A laboratory furnace burns samples to ash at up to 1000 °C. This part is its heated chamber and carries the electric heater. Measure from the chamber's axis, seen from the front, and from the front face.

- Mouth: a fibre funnel with a 200 × 120 mm opening bears on the front face.
- Heater: 4 kW, in 18 windings, 12 mm outside, parallel to the axis. Six lie at y = 74 and six at y = −74, at x = ±22.8, ±68.4 and ±114; three a side at x = ±114, y = 0 and ±37.
- Anticlockwise from (22.8, −74), 2 mm wire joins windings 1–2, 3–4 and so on in front, centred 10 mm deep. Fumes and tongs must not reach it.
- Rear: a 256 × 176 mm plate closes the end at 285 mm.
- Bed: hard and level, at y = −88. Soft packing fills the other sides.
- Charge: 50 N.
- The part slides out forward for heater changes.
- 3,600 a year.

Live wire has to stay away from fumes and tongs, so it runs inside the ceramic. Each wall is 28 mm thick with 14 mm channels along its middle. That leaves 7 mm of ceramic towards the chamber, and 1 mm round each 12 mm winding for scatter in firing. All four walls heat: 4000 W / (64 × 28.5 cm) = 2.2 W/cm².

I chose cordierite ceramic, C410, because it insulates the wire and takes repeated heating. The chamber, the channels and the outside all run along one axis, so one extrusion die forms them, and the volume pays for it. The length is cut to 285 mm.

Only the front end needs more work. Nine slots, 14 mm wide and 12 mm deep, are cut before firing. The joining wire reaches 11 mm deep, so it clears the slot's floor by 1 mm and lies 9 mm below the face.

The flat underside rests on the bed, so the charge hardly bends the floor. With no projections outside, the block slides out.

CAD program (FreeCAD, mm):

```python
"""Muffle."""

import math
import FreeCAD as App
import Part
from FreeCAD import Vector

CHAMBER_W = 200
CHAMBER_H = 120
MUFFLE_L = 300
MUFFLE_WALL = 28
MUFFLE_R = 12
MUFFLE_BACK = 15
MUFFLE_W = CHAMBER_W + 2 * MUFFLE_WALL
MUFFLE_H = CHAMBER_H + 2 * MUFFLE_WALL
CHANNEL_D = 14
BRIDGE_SLOT = 12
RING_W, RING_H = CHAMBER_W + MUFFLE_WALL, CHAMBER_H + MUFFLE_WALL
HALF_RING = ([Vector((i + 0.5) * RING_W / 5, -RING_H / 2, 0) for i in range(3)]
             + [Vector(RING_W / 2, i * RING_H / 4, 0) for i in (-1, 0, 1)]
             + [Vector((i + 0.5) * RING_W / 5, RING_H / 2, 0) for i in (2, 1, 0)])
CHANNELS = HALF_RING + [p * -1 for p in HALF_RING]
BRIDGES = list(zip(CHANNELS, CHANNELS[1:]))  # in front and behind by turns


def across(a, b):
    """A place midway between two points of the muffle's section, with x along their line."""
    angle = math.degrees(math.atan2(b.y - a.y, b.x - a.x))
    return App.Placement((a + b) * 0.5, App.Rotation(Vector(0, 0, 1), angle))


def rounded_block(width, height, length):
    """A block with rounded long edges, from z = 0 down."""
    box = Part.makeBox(width, height, length, Vector(-width / 2, -height / 2, -length))
    long_edges = [e for e in box.Edges if e.BoundBox.ZLength > length / 2]
    return box.makeFillet(MUFFLE_R, long_edges)


def slot(length, width, deep):
    """A round-ended slot along x, from z = 0 down; its length is between the end centres."""
    x, r = length / 2, width / 2
    outline = Part.Wire([
        Part.LineSegment(Vector(-x, -r, 0), Vector(x, -r, 0)).toShape(),
        Part.Arc(Vector(x, -r, 0), Vector(x + r, 0, 0), Vector(x, r, 0)).toShape(),
        Part.LineSegment(Vector(x, r, 0), Vector(-x, r, 0)).toShape(),
        Part.Arc(Vector(-x, r, 0), Vector(-x - r, 0, 0), Vector(-x, -r, 0)).toShape(),
    ])
    return Part.Face(outline).extrude(Vector(0, 0, -deep))


def muffle_block(length, bridges, deep):
    """A length of the muffle's outside with its channels. The coil's bridges lie sunk in slots, walled off from the chamber"""
    body = rounded_block(MUFFLE_W, MUFFLE_H, length)
    body = body.cut([Part.makeCylinder(CHANNEL_D / 2, length, p - Vector(0, 0, length))
                     for p in CHANNELS])
    slots = [slot((b - a).Length, CHANNEL_D, deep).transformed(across(a, b).toMatrix())
             for a, b in bridges]
    return body.cut(slots).removeSplitter()


muffle = muffle_block(MUFFLE_L - MUFFLE_BACK, BRIDGES[::2], BRIDGE_SLOT)
muffle = muffle.cut(rounded_block(CHAMBER_W, CHAMBER_H, MUFFLE_L))

result = muffle.removeSplitter()
Part.show(result)
```
